Job: hold the outer ring of a crossed-roller bearing in an aluminium housing, and carry the seal in front of it. This is the roll joint of a robot's forearm.

Take the housing's front face as zero, with forward positive. The bearing is 100 × 140 × 16 and stands 2 mm proud of that face. Behind it the housing supports the outer ring on a ledge of 126 bore. The housing has ten M5 threads, 13 deep, on a 151 circle. A shaft seal 110 × 130 × 8 must sit ahead of the bearing, on a 110 track that turns with the forearm. The forearm's own face, wider than the bearing, turns at 22 mm.

The joint sees a tilting moment of up to 1,400 N m. The outer ring must not lift, and the aluminium ledge should stay under 50 MPa. The part is visible. 1,000 a year.

Clamping a thin bearing ring evenly takes a stiff ring, so this is turned from C45, 163 across and 19.5 long, and blackened because it shows.

It starts 0.5 mm off the housing. A recess of 140.04, 1.5 deep, centres it on the bearing's proud edge. The gap stays open, so the screws press on the ring and not on the housing. Inside, a 126 bore matches the ledge behind, so both sides grip the same 7 mm.

Ten M5 screws at 6 N m give about 8 kN each. That is 80 kN on 2,920 mm², or 27 MPa on the ledge. The tilting moment pulls at its worst point like an even load of 4 × 1,400 / 0.133 = 42 kN, so the ring stays clamped. Opposite that point it presses as hard, and brings the ledge to at most 122 kN on 2,920 mm², or 42 MPa, still under 50.

The front is bored to 130 for the seal, 10 deep. The screw heads sink 6 mm into counterbores. The front face ends at 20 mm, 2 short of the turning forearm.

The part in build123d (millimetres):

```python
"""J4 retainer; J4 is the forearm's roll joint. z runs forward along its axis, and the housing's front face, the brief's zero, lies at z = 298."""

import math
from collections import namedtuple
from build123d import *

Metric = namedtuple("Metric", "pitch clearance head counterbore key")
METRIC = {3: Metric(0.5, 3.4, 5.5, 6, 2.5), 4: Metric(0.7, 4.5, 7, 8, 3), 5: Metric(0.8, 5.5, 8.5, 10, 4), 6: Metric(1, 6.6, 10, 11, 5),
          8: Metric(1.25, 9, 13, 14, 6), 10: Metric(1.5, 11, 16, 17, 8), 12: Metric(1.75, 13.5, 18, 20, 10), 16: Metric(2, 18, 24, 26, 14)}
Plug = namedtuple("Plug", "pitch length")
PLUGS, PLUG_THREAD = {8: Plug(1, 8), 12: Plug(1.5, 10)}, 12  # DIN 906
LEAD_IN = 0.5
SLIP = 0.04  # added to the recess, so that it slides over the bearing
CLAMP_GAP = 0.5  # stays open between retainer and housing, so that the screws bear on the bearing's outer ring
DRUM_FRONT = 298
J4_BEARING_X, J4_BEARING = 284, (100, 140, 16)
J4_LEDGE, J4_TRACK = 126, 110  # housing and retainer clamp the outer ring on like ledges; the inner ring's shoulders are as wide as the seal's track
FOREARM_ROOT = 320


def up(z, x=0, y=0):
    return Plane((x, y, z), (1, 0, 0), (0, 0, 1)).location


def polar(r, angle):
    return r * math.cos(math.radians(angle)), r * math.sin(math.radians(angle))


def ring(pcd, n, staggered=False):
    return [polar(pcd / 2, 360 * (k + staggered / 2) / n) for k in range(n)]


Feature = namedtuple("Feature", "kind points size depth top clear")


def drilled(points, d, depth, top=0):
    return Feature("drill", points, d, depth, top, 0)


def sunk(points, d, depth, top=0):
    return Feature("sink", points, d, depth, top, 0)


def passing(points, m, depth, top=0):
    return drilled(points, METRIC[m].clearance, depth, top)


def tap_drill(f):
    """Diameter and depth of the hole under a thread."""
    return round(f.size - METRIC[f.size].pitch + 0.01, 1), f.depth + 2 * METRIC[f.size].pitch


def ream_drill(f):
    """Diameter and depth of the hole that a reamer follows."""
    return round(f.size - (0.2 if f.size <= 13 else 0.5), 1), f.depth + 0.6


def spun(points):
    return Solid.revolve(Face(Wire.make_polygon([(r, 0, z) for r, z in points])), 360, Axis.Z)


def removed_by(f):
    """What one hole, seat or pocket takes away."""
    if isinstance(f.size, tuple):
        outline = Face.make_rect(*f.size[:2], Plane.XY.offset(-f.depth))
        return Solid.extrude(outline.fillet_2d(f.size[2], outline.vertices()), (0, 0, f.depth - f.top + 1))
    r, top = f.size / 2, 1 - f.top
    point = math.tan(math.radians(31 if f.kind == "way" else 20))
    if f.kind == "spigot":
        inner = f.clear / 2
        return spun([(inner - LEAD_IN, top), (inner - LEAD_IN, -f.top), (inner, -f.top - LEAD_IN), (inner, -f.depth), (r, -f.depth), (r, top)])
    if f.kind in ("tap", "ream", "way"):
        core, deep = (f.size - PLUGS[f.size].pitch, f.depth) if f.kind == "way" else (tap_drill if f.kind == "tap" else ream_drill)(f)
        wide = PLUG_THREAD if f.kind == "way" else f.depth
        return spun([(0, top), (r, top), (r, -wide), (core / 2, -wide), (core / 2, -deep), (0, -deep - core / 2 * point)])
    mouth = [(r + LEAD_IN, top), (r + LEAD_IN, -f.top), (r, -f.top - LEAD_IN)] if f.kind in ("seat", "line") else [(r, top)]
    return spun([(0, top), *mouth, (r, -f.depth), (0, -f.depth - r * point * (f.kind == "drill"))])


def machine(work):
    """Cuts the features of each (face, features) out of the piece that is being built."""
    add([face * Pos(*p) * removed_by(f) for face, features in work for f in features for p in f.points], mode=Mode.SUBTRACT)


def contour(start, steps, inside=False, edge=LEAD_IN):
    """Points (r, z) along steps of (diameter, z where it ends), with a chamfer on every corner that stands out; a rise of hundredths is a ramp."""
    way, points = -1 if inside else 1, []
    for k, (d, end) in enumerate(steps):
        rises = [way * (d - steps[i][0]) / 2 if 0 <= i < len(steps) else 9 for i in (k - 1, k + 1)]
        points += [(d / 2 - way * edge, start), (d / 2, start + edge)] if rises[0] > edge else [(d / 2, start + edge * (0 < rises[0] < 0.1))]
        points += [(d / 2, end - edge), (d / 2 - way * edge, end)] if rises[1] > edge else [(d / 2, end - edge * (0 < rises[1] < 0.1))]
        start = end
    return points


Turned = namedtuple("Turned", "outside inside")


def stepped(start, outside, inside=()):
    return Turned(contour(start, outside), contour(start, inside, inside=True) or [(0, start), (0, outside[-1][1])])


def turn(shape):
    with BuildSketch(Plane.XZ) as half:
        Polygon(*shape.outside, *shape.inside[::-1], align=None)
    revolve(half.sketch, Axis.Z)


J4_RETAINER_HOLES = ring(151, 10)
J4_RETAINER_END, J4_SEAL_X = FOREARM_ROOT - 2, FOREARM_ROOT - 12
J4_RETAINER = stepped(DRUM_FRONT + CLAMP_GAP, [(163, J4_RETAINER_END)],
                      [(J4_BEARING[1] + SLIP, J4_BEARING_X + J4_BEARING[2]), (J4_LEDGE, J4_SEAL_X), (J4_TRACK + 20, J4_RETAINER_END)])
J4_RETAINER_WORK = [(up(J4_RETAINER_END), [passing(J4_RETAINER_HOLES, 5, 21), sunk(J4_RETAINER_HOLES, 9.5, 6)])]

with BuildPart() as retainer:
    turn(J4_RETAINER)
    machine(J4_RETAINER_WORK)

result = retainer.part
```
